- One of an equal pair that carries motion from a robot's shoulder axle to its elbow, so that the forearm keeps its angle to the bench.
- Belt: HTD 5M, 25 mm wide, pulleys 455 mm apart.
- Torque: 17.8 N m running, 35.5 N m at peak.
- Seat: one pulley sits on a wheel, the other on a 3 mm arm plate. Both offer a Ø25 hole, four M4 threads on Ø36 at 45° and a 6 mm dowel hole 18 mm from the centre.
- The seat face is larger than the belt's path.
- Axle Ø15.95, with flanged bushes 16 × 20, flange 2 thick.
- Room: 35 mm from the seat to the next plate, including a bush flange and a 2 mm shim; 44 mm radius.
- Yearly number: 120.

At 40 teeth the pitch radius is 31.8 mm, so running torque pulls the belt with 17.8 / 0.0318 = 560 N. The rim flange reaches 34.8 mm, inside the 44 mm allowed.

The available width is used almost fully. The pulley is 30.8 mm long; with a 2 mm bush flange and the 2 mm shim it takes 34.8 of the 35 mm. The last 2 mm of the pulley form a raised flange. The wheel or plate at the seat guides the belt's other edge, which leaves 28.8 mm of teeth for the 25 mm belt.

A Ø24.95 spigot centres the part. Four long M4 screws clamp it, with their heads sunk in 6 mm counterbores. A pressed dowel prevents creep under reversing torque.

It is turned from 6061, its grooves are drilled and their tips milled, and it is black anodised. The 20 mm bore takes the bushes.

The model, in FreeCAD:

```python
"""Elbow pulley."""

import math
import FreeCAD as App
import Part
from FreeCAD import Vector

PLATE = 3
SHAFT_FIT = 0.05
REAM_FIT = 0.02
LEAD_IN = 0.5
CLEAR = {3: 3.4, 4: 4.5, 5: 5.5, 6: 6.6}  # ISO 273
HEAD_BORE = 7.5


class HTD5:
    pitch = 5
    land = 0.57  # from the pitch line in to the pulley's rim
    groove = 3.1  # diameter of the round groove
    sunk = 0.5  # the groove's middle under the rim
    tip = 0.5  # radius that flares the groove into the rim


ELBOW_TEETH = 40
RIM_RISE = 3.5
BUSH = (16, 20, 8, 24, 2)  # flanged sintered bush: bore, outside, length, flange, its thickness
BUSH_D = BUSH[1]
SPIGOT_D, BOLT_PCD = 25, 36  # a bush's flange passes the spigot's hole with room to spare
DOWEL = (BOLT_PCD / 2, 0)
DOWEL_D = 6
ELBOW_PULLEY_L = 30.8
PULLEY_RIM = 2
ELBOW_HEAD_DEPTH = 6


def polar(radius, degrees):
    return radius * math.cos(math.radians(degrees)), radius * math.sin(math.radians(degrees))


def ring(diameter, count=4, start=45):
    return [polar(diameter / 2, start + k * 360 / count) for k in range(count)]


def rim_radius(form, teeth):
    return form.pitch * teeth / (2 * math.pi) - form.land


def section(points):
    """Half section of a turned piece from (radius, z) corners."""
    corners = [Vector(r, 0, z) for r, z in points]
    return Part.Face(Part.makePolygon(corners + corners[:1]))


def tip_angle(form, teeth):
    """From a groove's middle to the centre of the tip radius beside it, in degrees."""
    rim = rim_radius(form, teeth)
    groove, tip, between = rim - form.sunk, rim - form.tip, form.groove / 2 + form.tip
    return math.degrees(math.acos((groove ** 2 + tip ** 2 - between ** 2) / (2 * groove * tip)))


def pulley_outline(form, teeth):
    rim, beside, edges = rim_radius(form, teeth), tip_angle(form, teeth), []
    for k in range(teeth):
        middle, step = k * 360 / teeth, 360 / teeth
        groove, flares = Vector(*polar(rim - form.sunk, middle)), []
        for angle in (middle - beside, middle + beside):
            tip = Vector(*polar(rim - form.tip, angle))
            outward, inward = Vector(tip).normalize(), (groove - tip).normalize()
            flares.append([tip + toward * form.tip for toward in (outward, (outward + inward).normalize(), inward)])
        first, second = flares
        bottom = Vector(*polar(rim - form.sunk - form.groove / 2, middle))
        land = [Vector(*polar(rim, middle + angle)) for angle in (beside, step / 2, step - beside)]
        for arc in (first, (first[2], bottom, second[2]), second[::-1], land):
            edges.append(Part.Arc(*arc).toShape())
    return Part.Wire(edges)


def cut_teeth(body, form, teeth, z0, z1):
    """Takes away all that lies outside the teeth between two heights."""
    toothed = Part.Face(pulley_outline(form, teeth)).extrude(Vector(0, 0, z1 - z0))
    toothed.translate(Vector(0, 0, z0))
    waste = Part.makeCylinder(rim_radius(form, teeth) + 2 * RIM_RISE, z1 - z0, Vector(0, 0, z0)).cut(toothed)
    return body.cut(waste)


def blank_radius(form, teeth):
    return rim_radius(form, teeth) + RIM_RISE


DOWEL_PRESS = DOWEL_D - REAM_FIT


def bolted_body(radius, length, head_depth, spigot_l=PLATE):
    """A body on a spigot, bored for bushes, with four counterbored holes; its seat face lies on z = 0."""
    bore, spigot = BUSH_D / 2, (SPIGOT_D - SHAFT_FIT) / 2
    body = section([
        (bore, -spigot_l + LEAD_IN),
        (bore + LEAD_IN, -spigot_l),
        (spigot - LEAD_IN, -spigot_l),
        (spigot, -spigot_l + LEAD_IN),
        (spigot, 0),
        (radius, 0),
        (radius, length),
        (bore + LEAD_IN, length),
        (bore, length - LEAD_IN),
    ]).revolve(Vector(0, 0, 0), Vector(0, 0, 1), 360)
    for x, y in ring(BOLT_PCD):
        body = body.cut(Part.makeCylinder(CLEAR[4] / 2, length, Vector(x, y, 0)))
        body = body.cut(Part.makeCylinder(HEAD_BORE / 2, head_depth, Vector(x, y, length - head_depth)))
    return body


def pulley_blank(teeth, length, head_depth):
    return bolted_body(blank_radius(HTD5, teeth), length, head_depth)


pulley = pulley_blank(ELBOW_TEETH, ELBOW_PULLEY_L, ELBOW_HEAD_DEPTH)
pulley = pulley.cut(Part.makeCylinder(DOWEL_PRESS / 2, ELBOW_PULLEY_L, Vector(*DOWEL)))
pulley = cut_teeth(pulley, HTD5, ELBOW_TEETH, 0, ELBOW_PULLEY_L - PULLEY_RIM)

result = pulley
Part.show(result)
```
